Design the lower half of a slide-in battery case for a quadcopter; 50,000 a year. Datum: middle of the case's front end, y backward, z up from the bay's floor.

The bay is 35.6 wide and ends at y 47; the case runs on to y 63, where fingers grip it. A sprung barb in the floor, 14.8 wide and 0.8 high, lies at y 37.1 to 40.1, steep side forward, and must hold the case.

The lid meets the tray at z 7.5 and is joined for good. It has 1.7 mm holes, 3 deep, at (±11, 3.1). Inside lies a soft cell, 31 x 51 x 10.5, from y 9 to 60, on 1 mm foam pads centred at y 22.5 and 50.5, each 15 long. A 12 x 5.5 x 6 socket sits in the front end, centred at z 7.5, with 1.2 mm ears starting 1.2 behind the front face. Plugging in pushes it backward. Nothing hard may press on the cell.

The case is handled and knocked, and its two halves must never open, so I mould the tray in ABS, which welds well by ultrasound. The wall is 1.05 mm. A bead 0.5 mm wide and 0.3 mm high runs round the rim to start the melt, and stops on each side of the socket's window.

The barb needs a blind recess in the underside, 16.2 x 3.9 mm and 0.9 mm deep. Inside, that makes a bump 0.75 mm high with a rounded edge. It lies between the foam pads, so the cell on its 1 mm pads clears it by 0.25 mm.

Two ribs carry the socket, and a wall just behind it takes the plugging force. Two 1.5 mm pins at the front and a tongue at the rear set the lid for welding. Three ridges, 0.5 mm high, give the thumb a hold behind the bay. Long edges are rounded to 3 mm, so the case finds its way in.

The part in build123d (millimetres):

```python
"""Battery tray. The origin lies in the plane of the joint with the lid, 20.5 behind the case's front end and 7.5 above the bay's floor; y runs backward and z up."""

import math
from build123d import *

WALL = 0.9
PACK_WIDE, PACK_REAR, PACK_CORNER, PACK_EDGE = 35, 42.5, 5, 3
PACK_FRONT = -20.5
PACK_HIGH = 15
PACK_WALL = 1.05
BAY_LONG = 53
WELD_BEAD = (0.5, 0.3)  # width and height of the energy director
PACK_PINS = [(s * 11, PACK_FRONT + 3.1) for s in (1, -1)]
DETENT_Y = 16.6
DETENT_TIP = 19.7
DETENT_WIDE = 15
BARB = 0.8
CONNECTOR = (12, 5.5, 6)


def tan(degrees):
    return math.tan(math.radians(degrees))


def peg(d, root, end, at=(0, 0), draft=0.0):
    """A round boss or hole along z, d across at its end and wider toward its root."""
    long = abs(end - root)
    plane = Plane((*at, root), x_dir=(0, 1, 0), z_dir=(0, 0, end - root))
    return Solid.make_cone(d / 2 + long * tan(draft), d / 2, long, plane) if draft else Solid.make_cylinder(d / 2, long, plane)


def pad(size, root, end, at=(0, 0), draft=0.0, corner=0.0, edge=0.0):
    """A block or pocket along z, of that size at its end and wider toward its root, with round corners and a round edge at its end."""
    long = abs(end - root)
    more = long * tan(draft)
    plane = Plane((*at, root), x_dir=(1, 0, 0), z_dir=(0, 0, end - root))
    with BuildPart() as block:
        with BuildSketch(plane):
            if corner:
                RectangleRounded(size[0] + 2 * more, size[1] + 2 * more, corner + more)
            else:
                Rectangle(size[0] + 2 * more, size[1] + 2 * more)
        extrude(amount=long, taper=draft)
        if edge:
            fillet(block.faces().sort_by(Axis(plane.origin, plane.z_dir))[-1].edges(), edge)
    return block.part.solid()


def pack_cup(side, wall=0.0):
    """The battery case from its joint up (1) or down (-1); with wall, its room."""
    size = [s - 0.25 - 2 * wall for s in (PACK_WIDE, PACK_REAR - PACK_FRONT)]
    return pad(size, 0, side * (PACK_HIGH / 2 - wall), (0, (PACK_REAR + PACK_FRONT) / 2), 1, PACK_CORNER - wall, PACK_EDGE - wall)


def pack_window(side):
    """Half of the connector's window."""
    return pad((CONNECTOR[0] + 0.1, 4), 0, side * CONNECTOR[2] / 2, (0, PACK_FRONT), 4)


def pack_half(side):
    with BuildPart() as half:
        add(pack_cup(side))
        add([pack_cup(side, PACK_WALL), pack_window(side)], mode=Mode.SUBTRACT)
    return half.part


def detent_recess(wall=0.0, root=-PACK_HIGH / 2, edge=0.0):
    """The blind recess in the tray's underside; with wall, what surrounds it."""
    long = DETENT_TIP - DETENT_Y + 0.8
    return pad((DETENT_WIDE + 1.2 + 2 * wall, long + 2 * wall), root, BARB + 0.1 + wall - PACK_HIGH / 2, (0, DETENT_Y - 0.1 + long / 2), 1, edge=edge)


def weld_bead():
    """The energy director on the tray's rim, from one side of the connector's window round to the other. It melts into the lid.."""
    wide, high = WELD_BEAD
    x, front, rear = (PACK_WIDE - PACK_WALL) / 2, PACK_FRONT + PACK_WALL / 2, PACK_REAR - PACK_WALL / 2
    start = CONNECTOR[0] / 2 + 1
    with BuildPart() as bead:
        with BuildLine() as path:
            FilletPolyline((start, front), (x, front), (x, rear), (-x, rear), (-x, front), (-start, front), radius=PACK_CORNER - PACK_WALL / 2)
        with BuildSketch(Plane.YZ.offset(start)):
            Polygon((front - wide / 2, 0), (front + wide / 2, 0), (front, high), align=None)
        sweep(path=path.line)
    return bead.part


under = -PACK_HIGH / 2
floor = under + PACK_WALL
with BuildPart() as tray:
    with Locations(*PACK_PINS):
        add([peg(2.6, under, 0, draft=0.6), pad((1.4, 1.8), under, 0, (0, -1.8), 0.6)])
    add(pad((12, 1.6), under, 0, (0, PACK_REAR - 1.5), 0.6))
    add(pack_cup(-1, PACK_WALL / 2), mode=Mode.INTERSECT)
    add([pack_half(-1), *(peg(1.5, 0, 2.4, at, 1.5) for at in PACK_PINS)])
    add(weld_bead())
    add(pad((11.8, 0.95), 0, 1.6, (0, PACK_REAR - PACK_WALL - 0.65), 1))  # the tongue that sets the lid
    add([  # the socket's seat, and its stop against the plugging force
        *(pad((1.2, 3), floor, -CONNECTOR[2] / 2, (s * 3, PACK_FRONT + CONNECTOR[1] - 1), 0.6) for s in (1, -1)),
        pad((CONNECTOR[0] - 4.2, 1.2), floor, -1.2, (0, PACK_FRONT + CONNECTOR[1] + 0.7), 0.6),
    ])
    add(detent_recess(WALL, floor, 0.5))  # it stays under the cell, between its pads
    add(detent_recess(), mode=Mode.SUBTRACT)
    with BuildSketch(Plane.YZ):  # ridges for the thumb
        with Locations(*((BAY_LONG / 2 + 5.5 + 2 * k, under) for k in range(3))):
            Polygon((0, 0), (0.2, -0.5), (1, -0.5), (1.2, 0), align=None)
    extrude(amount=DETENT_WIDE / 2, both=True)

result = tray.part
```
